Two air-piloted valves in a vacuum gripper each need a moving element, 3,000 a year in all. It slides in a vertical 12 mm bore between a flat plate below and a 10 mm seat 25 mm above the plate; travel is 2.5 mm. Supply air of 3 to 8 bar stands above the seat and should push the valve open; pilot air at the same pressure, let in at the plate, must close it and hold it shut. The outlet leaves the bore from 17.5 mm above the plate upward. A rubber washer, 11.2 mm outside, 4 mm inside and 1.5 mm thick, does the sealing on the seat. A spring 5.5 mm wide stands on the plate and pushes up with 18 N at 9 mm length and 5 N at 11.5 mm.

Pilot air can beat equal supply pressure only on a larger area. The piston fills the 12 mm bore with 113 mm² against the seat's 79 mm², so at 6 bar it holds shut with 21 N besides the spring. Brass C360 is turned, with piston, stem and washer seat in one chucking.

An O-ring in the piston is squeezed by 12 %, little enough to slide easily. I allow 9 N for a stuck ring: at 3 bar the seat gives 24 N against 14 N of ring and spring.

Open, the valve has supply on both sides, and only the spring starts it back. So the foot stands on a narrow land of 8 mm², and a 2 mm cross hole lets pilot air in behind it. At 8 bar the land costs 6 N; with the ring that is 15 N against the spring's 18 N. The spring sits in a pocket 6 mm wide and 9 mm deep. The washer snaps over a small bead on the neck.

The part in CadQuery (millimetres):

```python
"""Poppet. Pilot air under the piston holds it shut against the supply on its smaller seat.

Open, it stands on a land of 8 mm2, and a cross hole lets pilot air into the spring's pocket: 105 of the piston's 113 mm2 bear, and the spring starts it back."""

import cadquery as cq

GROOVE_W = 2
PISTON_D = 11.92
PISTON_TOP = 13.5
PISTON_ROOT_D = 9.36
PISTON_RING_Z = 7.5
POPPET_HEAD_D, POPPET_STEM_D, POPPET_NECK_D, POPPET_BEAD_D, WASHER_Z, WASHER_T = 11.2, 6, 4, 5.4, 21.2, 1.5
FOOT_D, FOOT_L, FOOT_LAND_D, FOOT_HOLE_D, FOOT_HOLE_Z = 8, 3.5, 6.8, 2, 2
SPRING_POCKET_D, SPRING_POCKET_L = 6, 9


def ring_groove(r, root_d, middle, way=1):
    """The four corners of an O-ring groove in a turned outline that runs along way."""
    first, last = middle - way * GROOVE_W / 2, middle + way * GROOVE_W / 2
    return [(r, first), (root_d / 2, first), (root_d / 2, last), (r, last)]


POPPET_L = WASHER_Z + WASHER_T + 1.4
POPPET_FOOT = [(FOOT_LAND_D / 2, 0), (FOOT_D / 2, (FOOT_D - FOOT_LAND_D) / 2), (FOOT_D / 2, FOOT_L), (POPPET_HEAD_D / 2, FOOT_L), (PISTON_D / 2, FOOT_L + 1)]
POPPET_OUTLINE = [(PISTON_D / 2, PISTON_TOP), (POPPET_STEM_D / 2, PISTON_TOP), (POPPET_STEM_D / 2, WASHER_Z - 1.5),
                  (POPPET_HEAD_D / 2, WASHER_Z - 1.5), (POPPET_HEAD_D / 2, WASHER_Z), (POPPET_NECK_D / 2, WASHER_Z), (POPPET_NECK_D / 2, WASHER_Z + WASHER_T),
                  (POPPET_BEAD_D / 2, WASHER_Z + WASHER_T), (POPPET_BEAD_D / 2, WASHER_Z + WASHER_T + 0.4), (POPPET_NECK_D / 2 - 0.2, POPPET_L)]

poppet = (
    cq.Workplane("XZ")
    .polyline([(0, 0), *POPPET_FOOT, *ring_groove(PISTON_D / 2, PISTON_ROOT_D, PISTON_RING_Z), *POPPET_OUTLINE, (0, POPPET_L)])
    .close()
    .revolve(360, (0, 0, 0), (0, 1, 0))
)
spring_pocket = cq.Workplane("XY").circle(SPRING_POCKET_D / 2).extrude(SPRING_POCKET_L)
foot_hole = cq.Workplane("XZ").center(0, FOOT_HOLE_Z).circle(FOOT_HOLE_D / 2).extrude(FOOT_D, both=True)

result = poppet.cut(spring_pocket).cut(foot_hole)
```
